A walker's rear wheel rides on a sprung slide. When the user's weight comes on, the wheel yields and a rubber foot takes over. You are designing the slide itself.

Take the wheel's axle as datum; the slide moves vertically.
- It runs in a printed nylon guide with a 12.6 mm square way. The way's lower mouth is 34 mm above the axle with the wheel down, and its upper end is 71 mm above it. Travel is 11 mm, ended by the slide meeting that upper end.
- On top sits a coil spring, 12 mm outside and 9.2 mm inside. Through it comes a shoulder screw with an 8 mm shank and an 11 mm long M6 thread. The shank runs in a bush at the top of the guide, 112 to 120 mm above the axle with the wheel down, and the screw's head lands on that bush to stop the slide on its way down.
- An M6 axle screw crosses the slide and clamps the wheel's bush to its side.

The spring pushes with up to 70 N, and the wheel's middle is 33 mm out to one side. No grease, because floors must stay clean. 100 a year.

The slide has to stop 11 mm below the way's upper end, so its top is 60 mm above the axle. With 10 mm below the axle it is 70 mm long, and 26 mm of it is in the guide when the wheel is down.

A 12 mm square bar of 6061-T6 needs only sawing, drilling and tapping. It has 0.3 mm play on each side in the way, and the flats stop the wheel from turning about the vertical. Its top is just wide enough for the 12 mm spring. The wheel's offset load is 70 N × 33 mm = 2.3 N m. The way's mouth and the screw's bush take it 82 mm apart, with 2310 / 82 = 28 N each. At a friction of 0.2 that holds back 2 × 0.2 × 28 = 11 N of the 70 N, so the slide doesn't jam.

The M6 thread is 14 mm deep, so the 11 mm screw seats on its shoulder before it runs out of thread. The axle hole is 6.2 mm. Since grease is ruled out, the bar is painted with a black dry-film lubricant.

The part in CadQuery (millimetres):

```python
"""Brake plunger: the slide, upright. z = 0 is the floor with the wheel down, so the axle lies at z = 38."""

import math
import cadquery as cq

PITCH = {6: 1, 8: 1.25, 12: 1.75}
WHEEL_D = 76
PLUNGER_W = 12
PLUNGER_Z = (28, 98)
PLUNGER_THREAD = 14
STEM_THREAD = (6, 11)
AXLE_HOLE = 6.2


def drill_point(d):
    return d / 2 / math.tan(math.radians(59))


def tap_drill(d):
    return round(d - PITCH[d] + 0.01, 1)


def tapped(d, length):
    """The room of a blind tapped hole, drilled three pitches deeper than its thread."""
    core, depth = tap_drill(d), length + 3 * PITCH[d]
    return (
        cq.Workplane("XZ")
        .polyline([(0, 0), (d / 2, 0), (d / 2, -length), (core / 2, -length), (core / 2, -depth), (0, -depth - drill_point(core))])
        .close()
        .revolve(360, (0, 0), (0, 1))
    )


axle_hole = (
    cq.Workplane("XZ", origin=(0, 0, WHEEL_D / 2))
    .circle(AXLE_HOLE / 2)
    .extrude(PLUNGER_W, both=True)
)

result = (
    cq.Workplane("XY", origin=(0, 0, PLUNGER_Z[0]))
    .box(PLUNGER_W, PLUNGER_W, PLUNGER_Z[1] - PLUNGER_Z[0], centered=(True, True, False))
    .cut(tapped(STEM_THREAD[0], PLUNGER_THREAD).translate((0, 0, PLUNGER_Z[1])))
    .cut(axle_hole)
)
```
